After each start our small humanoid swings its left leg outward until it meets a solid stop, and zeroes the hip there. You design the striking piece on the leg's side. Datum: the crossing of hip roll axis (x, forward) and pitch axis (y, outward); z up along the leg.

It sits on the hip link's outer face, y = 41, which has M3 threads at (x, z) = (-53, -1) and (-51.5, -10.5). A ledge on that face, 4 mm proud, has its top at z = -16 from x = -47 to -33.

The fixed stop is a flat that looks down, 22 mm above the roll axis, from x = -62 to -49 and y = 44 to 54. At the wanted angle, 45° out, the link is tilted 20° upward against that flat.

Normally the touch is gentle, but the motor can reach 34 N m. Hold the angle within 1°. Five a year.

The angle depends on where the outer top edge lies, so I work back from it. With the top at z = 5 and the outer face at y = 51, a turn of 20° lifts that edge to 22 mm, level with the flat. The piece is therefore 10 mm thick. A millimetre less would shift the stop by about 0.4°, so ordinary plate is accurate enough.

At 34 N m the edge is 46 mm out and takes 34 / 0.046 = 740 N. About 690 N of that runs down the link, more than I want in shear on two M3 screws. The underside therefore rests on the ledge: over about 9.5 × 4 mm it presses 18 MPa on average. The rest of the blow pushes the piece against the link. The screws keep it from tipping, and that is real work: the touch is centred about 6 mm behind the ledge's rear end, so the blow turns the piece over that end with 690 × 0.006 = 4.1 N m, and the ledge bears hardest there. The piece could also slide along the ledge, so I count on the two screws as a couple: 9.6 mm apart, each must hold 4.1 / 0.0096 = 430 N. Tightened to 1 N m, each clamps with about 1.7 kN, which at a friction of 0.15 holds about 250 N. The other 180 N falls on its countersunk head and puts the screw in shear, where an M3 bears some 2 kN.

The shape is a 10 mm wide head under the flat, with a front that slopes out to a 22 mm foot over the ledge. Laser-cut 6061-T6 suits it, with countersunk holes so that no screw head stands in the way.

The part in CadQuery (millimetres):

```python
"""Roll pointer left."""

import cadquery as cq

CLEARANCE = {2: 2.4, 2.5: 2.9, 3: 3.4, 4: 4.5}
SINK = 2.24  # ISO 10642 head over thread
ROLL_ARM_Y = (27, 41)
ROLL_POINTER, ROLL_POINTER_BOLTS, ROLL_POINTER_T = [(-58, 5), (-48, 5), (-36, -11), (-36, -16), (-58, -16)], ((-53, -1), (-51.5, -10.5)), 10


def make_roll_pointer_left():
    """Stands on the hip link's ledge, and meets the fixed stop with the leg 45 degrees out, where the axis is zeroed. Its thickness helps to set that angle."""
    y_out = ROLL_ARM_Y[1] + ROLL_POINTER_T
    return (
        cq.Workplane("XZ", origin=(0, y_out, 0))
        .polyline(ROLL_POINTER)
        .close()
        .extrude(ROLL_POINTER_T)
        .edges("|Y")
        .fillet(1.5)
        # Clearance holes with a 90 degree countersink
        .copyWorkplane(cq.Workplane("ZX", origin=(0, y_out, 0)))
        .pushPoints([(z, x) for x, z in ROLL_POINTER_BOLTS])
        .cskHole(CLEARANCE[3], SINK * 3, 90)
    )


result = make_roll_pointer_left()
```
